For transport, a welding robot is lifted by two of these plates, one on each side of its column and the second turned half round. Count x to the rear and y to the side from the column's axis. The plate rests on two pads with M10 threads at x 121, y 183 and 218, and at x -96, y 204. Under it hang two pockets of rectangular tube for the tines, 200 mm wide across the tine and 85 mm long, with their middles at y 422 and x -115 and 147. The robot weighs 290 kg as lifted and its centre of mass lies at x -58, so each plate carries 1,420 N upward from the tines. The plates come off before the robot works. 800 a year.

The plate is a cantilever: the tines push up at y 422 and the screws hold it down near y 204. I cut it from 15 mm S355 by laser, break its edges, weld the pockets beneath and paint it.

Outboard it is 382 mm wide and covers both pockets with at least 6 mm to spare for the weld. Inboard it narrows to two tabs on the pads, one with two screws and one with a single screw.

The single-screw tab decides the thickness and the material. With the centre of mass at x -58 it takes 1,420 x 179 / 217 = 1,170 N. At the screw the lever is 218 mm, so the moment is 255 N m. The width left beside the 11 mm hole is 49.5 mm. In 10 mm plate that would give 255,000 / (49.5 x 10² / 6) = 310 MPa. S235 would yield; S355 would hold while the tine stands midway in its pocket, but with little left for a hard set-down.

The tine need not stand there. The tube's 6 mm walls leave 188 mm, so a tine 100 mm wide can stand 44 mm further out. The moment is then 1,170 x 262 = 307 N m and the stress in 10 mm plate 372 MPa, and S355 would yield too. So the plate is 15 mm thick. That brings the stress down to 307,000 / (49.5 x 15² / 6) = 165 MPa, and a jolt that doubles the load, to 331 MPa, stays below the yield of S355, though not of S235. The bracket still needs a proof load and slow handling.

The thickness asks two things of the neighbours. The column's designer is asked for screws M10 x 30 in place of M10 x 25, which keep 15 mm in the threads. The harness's tube rises over the far plate and would touch it by some 2 mm, so its designer is asked for a strip of foam under it until the plates come off. Each plate weighs 13.2 kg, 4.4 kg more than at 10 mm, but that lies straight on the tines and doesn't load the tab.

The model, in CadQuery:

```python
"""Forklift plate. The origin is on the column's axis, level with the top of the pads; x points to the rear, z up, and the plate lies toward -y."""

import cadquery as cq

CLEAR = {3: 3.4, 4: 4.5, 5: 5.5, 6: 6.6, 8: 9, 10: 11, 12: 13.5}  # ISO 273, medium
LIFT_PLATE = 15  # at 10, a tine at the outer side of its pocket would bend the single-screw tab
LIFT_OUTLINE = [(-168, -528, 5), (214, -528, 5), (214, -293, 10), (142, -165, 8), (101, -165, 6), (70, -278, 5), (-66, -278, 5), (-68, -186, 6), (-120, -186, 6), (-168, -293, 10)]
LIFT_HOLES = [(121, -183), (121, -218), (-96, -204)]


plate = (
    cq.Workplane("XY")
    .polyline([(x, y) for x, y, _ in LIFT_OUTLINE])
    .close()
    .pushPoints(LIFT_HOLES)
    .circle(CLEAR[10] / 2)
    .extrude(LIFT_PLATE)
)
for x, y, radius in LIFT_OUTLINE:
    corner = cq.selectors.NearestToPointSelector((x, y, LIFT_PLATE / 2))
    plate = plate.edges(corner).fillet(radius)

result = plate
```
